Behind its front hood, a driverless pallet truck needs an outer skin over both sides and the top. Datum: the seam behind the hood is y = 0, and the hood's rear edge stops 0.5 in front of it, with y rearward, x from the centre and z from the floor, in mm.

- It joins a rear wall whose back is at y = 125, and frame sides, 786.7 over their outer faces, that end at z = 124. A rubber safety edge runs along the outside of these sides, up to z = 85.
- Equipment inside reaches x = ±370 up to z = 350, ±360 up to z = 580, and ±340 up to z = 780.
- Outside, stay within 840 wide and 1,100 high.
- A Ø60 mast, located elsewhere, rises at y = 57 and may stand 5 off its place. Its rubber lip fits a Ø70 hole.
- In each shoulder, at y = 48, z = 913, sits a stop button's round well, Ø52, facing up and outward.
- On the left as one faces the hood, at negative x, is a 22 mm panel switch at y = 60, z = 713.
- On each side is an M5 hood screw at y = 33, z = 632.
- 300 a year, indoors.

One strip can make both sides and the top, so there is no seam where people touch the truck. I cut it by laser from 2.66 mm S235 and roll it; at 300 a year a press tool for a skin this size would not pay.

The strip is 125 deep and 792 wide, and its crown is at z = 1,015. Each side curves in four radii: 9,400 up the flank, 1,200 above it, 195 round the shoulder and 1,000 on to the crown. The flanks stay nearly upright past the equipment, and the tight radius turns the stop buttons up and outward. The feet end at z = 86, 1 mm above the safety edge, and lap 38 mm over the frame's sides for welding. The seams go up the feet's front and rear edges, as a bead underneath would foul the safety edge.

All holes are cut in the flat. Rolling narrows a hole toward the inside, so up the slope the wells' holes measure 52.9 at the outside and 52.2 at the inside; along the truck they are 52.2 throughout. The mast's hole is Ø70, the switch's Ø22.3 and the hood screws' Ø5.5. Two Ø12 holes in each side are closed with plugs.

CAD program (FreeCAD, mm):

```python
"""Arch."""

import math

import FreeCAD as App
import Part
from FreeCAD import Vector


def polar(radius, angle, centre=Vector(0, 0, 0)):
    return centre + Vector(radius * math.cos(math.radians(angle)), 0, radius * math.sin(math.radians(angle)))


T3 = 2.66
CLEAR = {3: 3.4, 4: 4.5, 5: 5.5, 6: 6.6, 8: 9}
PANEL_HOLE = 22.3  # IEC 60947-5-1
SIDES = (1, -1)  # right, left, as one faces the hood
BACK_Y, ARCH_HALF, ARCH_FOOT, ARCH_TOP = 125, 396, 86, 1015
ARCH_CORNER = [(9400, 2.8), 4, (1200, 11.7), 4, (195, 67), 4, (1000, 8.5)]  # rolled radii with their angles, and flats
ARCH_HOLES, ARCH_HOLE_D = [(76, 798), (101, 231)], 12  # y, z; black plugs close them
HOOD_SCREW, ISOLATOR, STOP_BUTTON = (33, 632), (60, 713), (48, 913)  # y, z on the arch
WELL_D = 52
POLE_Y = 57
POLE_D = 60
POLE_FLOAT = 5


def start_of(edge):
    return edge.valueAt(edge.FirstParameter)


def end_of(edge):
    return edge.valueAt(edge.LastParameter)


def walk(start, heading, steps, left=0):
    """Edges of a path of straights (a length) and bends (radius, angle; + turns left), shifted to its left."""
    at, edges = polar(left, heading + 90, start), []
    for step in steps:
        if isinstance(step, tuple):
            turn = math.copysign(90, step[1])
            radius = step[0] - math.copysign(1, step[1]) * left
            centre = polar(radius, heading + turn, at)
            middle, end = [polar(radius, heading - turn + step[1] * share, centre) for share in (0.5, 1)]
            edges.append(Part.Arc(at, middle, end).toShape())
            heading += step[1]
        else:
            end = polar(step, heading, at)
            edges.append(Part.LineSegment(at, end).toShape())
        at = end
    return edges


def strip(path, thick, left=0):
    """The section of a bent strip that lies to the left of the path (start, heading, steps)."""
    a, b = walk(*path, left), walk(*path, left + thick)
    first = Part.LineSegment(start_of(b[0]), start_of(a[0])).toShape()
    last = Part.LineSegment(end_of(a[-1]), end_of(b[-1])).toShape()
    return Part.Face(Part.Wire([*a, last, *b[::-1], first]))


def bow(half, foot, crown, corner):
    """A symmetric U from foot to crown, 2 x half wide, that runs anticlockwise; corner lists the bends from a leg to the crown."""
    way = 1 if crown > foot else -1
    reach = end_of(walk(Vector(0, 0, 0), 90, corner)[-1])
    leg = abs(crown - foot) - reach.z
    return Vector(way * half, 0, foot), way * 90, [leg, *corner, 2 * (half + reach.x), *corner[::-1], leg]


def hole(place, d, depth):
    """A cutter that goes down from the place, and starts 1 above it."""
    cylinder = Part.makeCylinder(d / 2, depth + 1, Vector(0, 0, -depth))
    return cylinder.transformed(place.toMatrix())


def rolled_cut(outline, radius, depth):
    """What the laser takes out of a sheet that is afterwards rolled to this radius along x."""
    wires = []
    for z in (1, -depth):
        matrix = App.Matrix(1 + z / radius, 0, 0, 0, 0, 1, 0, 0, 0, 0, 1, z, 0, 0, 0, 1)
        wires.append(Part.Wire(outline.transformGeometry(matrix).Edges))
    return Part.makeLoft(wires, True, True)


ARCH = bow(ARCH_HALF, ARCH_FOOT, ARCH_TOP, ARCH_CORNER)


def on_arch(y, z, side=1):
    """On the outside of the arch's bends, with z along its normal and x up its slope."""
    bend = next(e for e in walk(*ARCH) if end_of(e).z >= z).Curve
    rise = z - bend.Center.z
    run = math.sqrt(bend.Radius**2 - rise**2)
    x_dir = Vector(-side * rise, 0, run).normalize()
    z_dir = Vector(side * run, 0, rise).normalize()
    rotation = App.Rotation(x_dir, z_dir.cross(x_dir), z_dir, "ZXY")
    return App.Placement(Vector(side * (bend.Center.x + run), y, z), rotation)


ISOLATOR_PLACE = on_arch(*ISOLATOR, -1)
HOOD_SCREWS = [on_arch(*HOOD_SCREW, side) for side in SIDES]
ARCH_PLUGS = [on_arch(*at, side) for at in ARCH_HOLES for side in SIDES]

arch = strip(ARCH, T3).extrude(Vector(0, BACK_Y, 0))

pole_place = App.Placement(Vector(0, POLE_Y, ARCH_TOP), App.Rotation())
arch = arch.cut(hole(pole_place, POLE_D + 2 * POLE_FLOAT, 10))

for places, d in ((HOOD_SCREWS, CLEAR[5]), ([ISOLATOR_PLACE], PANEL_HOLE), (ARCH_PLUGS, ARCH_HOLE_D)):
    for place in places:
        arch = arch.cut(hole(place, d, 10))

well = Part.Wire([Part.Ellipse(Vector(0, 0, 0), WELL_D / 2 + 0.7, WELL_D / 2 + 0.1).toShape()])
well_cut = rolled_cut(well, ARCH_CORNER[4][0], 8)
for side in SIDES:
    arch = arch.cut(well_cut.transformed(on_arch(*STOP_BUTTON, side).toMatrix()))

result = arch
Part.show(result)
```
